Design the key that a finger presses to switch on a desk robot. It passes the push from outside the housing to a small switch inside.

Take the tip of the switch's plunger as datum, with z pointing out of the housing. The plunger moves 0.2 mm and its own dome pushes back. The housing wall is slightly curved (outer radius 42.5 mm); on the key's axis its inner face is at z 1.3 and its outer face at z 3.3. The opening, centred 0.925 mm above the plunger's axis, is 7.4 × 3.6 mm with corners of 1.5 mm. It is split along its long middle line between two shells, so the key can be laid in before the upper one closes.

It must not fall out, stick or rattle far, and should be easy to find by touch. Indoor use, 20,000 a year.

The shells close round the key, so it needs no catch: a flange wider than the opening keeps it in. The flange is 9 × 5 mm, which overlaps the opening by 0.8 mm at the ends and 0.7 mm above and below.

Its back lies on the plunger, and it is 0.95 mm thick. That leaves 0.35 mm to the wall on the axis, a little less at the flange's edges where the wall curves in. The key is therefore never clamped against the switch.

The cap is 7 × 3.1 mm at its face and drafts outward by 1° toward the flange, with at least 0.15 mm of gap all round. It stands 0.5 mm proud, and still 0.3 mm when pressed straight, so a finger finds it. The top edge is rounded by 0.4 mm.

The plunger meets the back 0.925 mm below its middle, so a push in the middle also leans the key, upper edge inward. The play in the opening allows about 11°, which takes up to 0.925 × tan 11° = 0.18 mm at the middle. That leaves about 0.1 mm proud there at full travel, so the switch still closes before the key is flush.

ABS, injection moulded in a simple two-part mould without slides.

The part in FreeCAD (millimetres):

```python
"""Power button. The origin is the middle of its back, 0.925 mm above the plunger's axis; z points out of the housing."""

from math import radians, tan
import FreeCAD as App
import Part
from FreeCAD import Vector

WALL = 2
DRAFT = 0.6
DRUM_R = 42.5
ROOM_R = DRUM_R - WALL
POWER_W = 7
POWER_H = 3.2
POWER_BACK = 39.2
BUTTON_PLAY = 0.35


def lean(height, angle=DRAFT):
    """How far a drafted wall leans over its height."""
    return abs(height) * tan(radians(angle))


def rounded_rectangle(length, width, corner, z):
    x, y = length / 2, width / 2
    cx, cy = x - corner, y - corner
    up = Vector(0, 0, 1)
    return Part.Wire([
        Part.makeLine(Vector(-cx, -y, z), Vector(cx, -y, z)),
        Part.makeCircle(corner, Vector(cx, -cy, z), up, 270, 360),
        Part.makeLine(Vector(x, -cy, z), Vector(x, cy, z)),
        Part.makeCircle(corner, Vector(cx, cy, z), up, 0, 90),
        Part.makeLine(Vector(cx, y, z), Vector(-cx, y, z)),
        Part.makeCircle(corner, Vector(-cx, cy, z), up, 90, 180),
        Part.makeLine(Vector(-x, cy, z), Vector(-x, -cy, z)),
        Part.makeCircle(corner, Vector(-cx, -cy, z), up, 180, 270),
    ])


def pad(length, width, corner, root, tip, draft=DRAFT):
    """A rounded block along Z, length by width at the tip and drafted from the root."""
    more = lean(tip - root, draft)
    return Part.makeLoft([
        rounded_rectangle(length + 2 * more, width + 2 * more, corner + more, root),
        rounded_rectangle(length, width, corner, tip),
    ], True, True)


flange = ROOM_R - BUTTON_PLAY - POWER_BACK
tip = DRUM_R + 0.5 - POWER_BACK

button = pad(POWER_W, POWER_H - 0.1, 1.3, flange, tip, draft=1)
button = button.makeFillet(0.4, [e for e in button.Edges if e.CenterOfMass.z > tip - 0.001])
button = button.fuse(pad(POWER_W + 2, POWER_H + 1.8, 1.5, 0, flange)).removeSplitter()

result = button
Part.show(result)
```
